- Stiff core of a paint edger's handle; it joins the head's neck to a soft grip and takes an extension pole.
- Datum: its front face, lengths rearward.
- Neck: a 17 mm flange stops on the front face. Its spigot is 14 mm round and 11 mm across two flats there, and narrows 1.8° a side. Barbs 13.1 mm across have their ledge at 30.4 mm; the spigot ends at 33.5 mm.
- Grip: foam sleeve, 80.5 mm long, starting at 1 mm. Its free bore is 19.8 mm in front and 22 mm at the rear, and it needs a stop behind it.
- Pole: 3/4-5 Acme thread (19.05 mm, pitch 5.08 mm) on a 25 mm tip, from the rear; at least 15 mm must engage.
- Loads: 30 N push on the grip, 100 N pull.
- Our moulds can't unscrew inside threads.
- Rinsed after use. 200,000 pieces a year.

The core is a PP injection moulding, 86 mm long. Two mould halves form the outside, and a pin from each end the bores. The pole thread is 2.75 mm deep, far too deep to strip off a pin, so it is drilled and tapped afterwards: 25 mm long, 19.6 mm major and 14.1 mm minor. Behind a 5 mm plain mouth, a 25 mm tip engages 20 mm. The wall around the thread is 1.95 mm.

The front socket is 0.1 mm tighter than the spigot, on the round and across the flats. It is 30 mm deep and opens into a 13.2 mm bore, where the barbs spring out.

Outside, the core grows from 21.5 to 23.5 mm, so the sleeve is stretched along its whole length. Eight ring grooves thin the front wall and key the foam. A 27.5 mm rim stops the sleeve, and eight pockets 2.8 mm deep core it out.

The model, in FreeCAD:

```python
"""Handle core."""

import FreeCAD as App
import Part
from FreeCAD import Vector
from math import radians, tan

DRAFT = 1
EDGE = 0.3  # chamfer of the mouth
FLANGE_D = 17
SPIGOT_D, SPIGOT_FLATS, SPIGOT_L, SPIGOT_TAPER = 14, 11, 30, 1.8
SPIGOT_TIGHT = 0.1  # interference on the round and across the flats
PIN_DRAFT = 0.6  # of the bore between socket and mouth
CORE_L, RIM_D, RIM_T, RIM_EDGE = 86, 27.5, 4.5, 1
CORE_D, NOSE_D, BORE_D, RINGED_L = 23.5, 21, 13.2, 50
RING_D, RING_ROOT_D, RING_GAP, RING_PITCH, RING_FIRST, RING_COUNT = 21.5, 18, 3.5, 6, 5.5, 8
POCKET_R, POCKET_W, POCKET_RIB, POCKET_COUNT = 11.5, 1.4, 3.4, 8
POCKET_DEPTH = 2.8
MOUTH_D, MOUTH_L = 19.8, 5
POLE_MAJOR, POLE_MINOR, POLE_PITCH, POLE_L = 19.6, 14.1, 5.08, 25
GRIP_AT = 1
POCKET_TURN = 14
SLOPE, PIN_SLOPE = tan(radians(DRAFT)), tan(radians(PIN_DRAFT))
POLE_END = CORE_L - MOUTH_L - POLE_L
DRILL_END = POLE_END - 2 * POLE_PITCH
tapped = True

rim, mouth = CORE_L - RIM_T, CORE_L - MOUTH_L
origin, axis = Vector(0, 0, 0), Vector(0, 0, 1)

# Ring grooves thin the wall and key the foam
root_gap = RING_GAP - (RING_D - RING_ROOT_D) / tan(radians(85))
grooves = []
for k in range(RING_COUNT):
    z = RING_FIRST + k * RING_PITCH
    grooves += [(RING_D / 2, z - RING_GAP / 2), (RING_ROOT_D / 2, z - root_gap / 2),
                (RING_ROOT_D / 2, z + root_gap / 2), (RING_D / 2, z + RING_GAP / 2)]

section = [(0, 0), (FLANGE_D / 2, 0), (NOSE_D / 2, (NOSE_D - FLANGE_D) / 2 * SLOPE), (RING_D / 2, GRIP_AT), *grooves, (RING_D / 2, RINGED_L),
           (CORE_D / 2, POLE_END), (CORE_D / 2, rim), (RIM_D / 2, rim + 0.1), (RIM_D / 2 - RIM_T * SLOPE, CORE_L),
           (MOUTH_D / 2 + MOUTH_L * SLOPE, CORE_L), (MOUTH_D / 2, mouth), (BORE_D / 2 + PIN_SLOPE * (mouth - SPIGOT_L), mouth),
           (BORE_D / 2, SPIGOT_L), (0, SPIGOT_L)]
outline = Part.makePolygon([Vector(r, 0, z) for r, z in section + section[:1]])
core = Part.Face(outline).revolve(origin, axis, 360)


def top_circles(shape):
    """Circular edges of the top face, smallest first."""
    circles = [e for e in shape.Edges
               if isinstance(e.Curve, Part.Circle) and abs(e.Curve.Center.z - CORE_L) < 1e-5]
    return sorted(circles, key=lambda e: e.Curve.Radius)


core = core.makeFillet(RIM_EDGE, [top_circles(core)[-1]])
core = core.makeChamfer(EDGE, [top_circles(core)[0]])

# Socket for the spigot
socket_r = (SPIGOT_D - SPIGOT_TIGHT) / 2
socket_x = (SPIGOT_FLATS - SPIGOT_TIGHT) / 2
narrowing = SPIGOT_L * tan(radians(SPIGOT_TAPER))
flats = Part.Face(Part.makePolygon([
    Vector(-socket_x, -CORE_D / 2, 0),
    Vector(socket_x, -CORE_D / 2, 0),
    Vector(socket_x - narrowing, -CORE_D / 2, SPIGOT_L),
    Vector(-socket_x + narrowing, -CORE_D / 2, SPIGOT_L),
    Vector(-socket_x, -CORE_D / 2, 0),
])).extrude(Vector(0, CORE_D, 0))
socket = Part.makeCone(socket_r, socket_r - narrowing, SPIGOT_L).common(flats)
core = core.cut(socket)

# Pockets in the rim
floor = Vector(0, 0, CORE_L - POCKET_DEPTH)
pockets = Part.makeCylinder(POCKET_R + POCKET_W / 2, POCKET_DEPTH, floor).cut(
    Part.makeCylinder(POCKET_R - POCKET_W / 2, POCKET_DEPTH, floor)
)
rib = Part.makeBox(3 * POCKET_W, POCKET_RIB, POCKET_DEPTH,
                   floor + Vector(POCKET_R - 1.5 * POCKET_W, -POCKET_RIB / 2, 0))
ribs = [rib.rotated(origin, axis, k * 360 / POCKET_COUNT) for k in range(POCKET_COUNT)]
core = core.cut(pockets.cut(ribs).rotated(origin, axis, POCKET_TURN))

if tapped:
    core = core.cut(Part.makeCylinder(POLE_MINOR / 2, mouth - DRILL_END, Vector(0, 0, DRILL_END)))
    core = core.cut(Part.makeCylinder(POLE_MAJOR / 2, POLE_L, Vector(0, 0, POLE_END)))

result = core
Part.show(result)
```
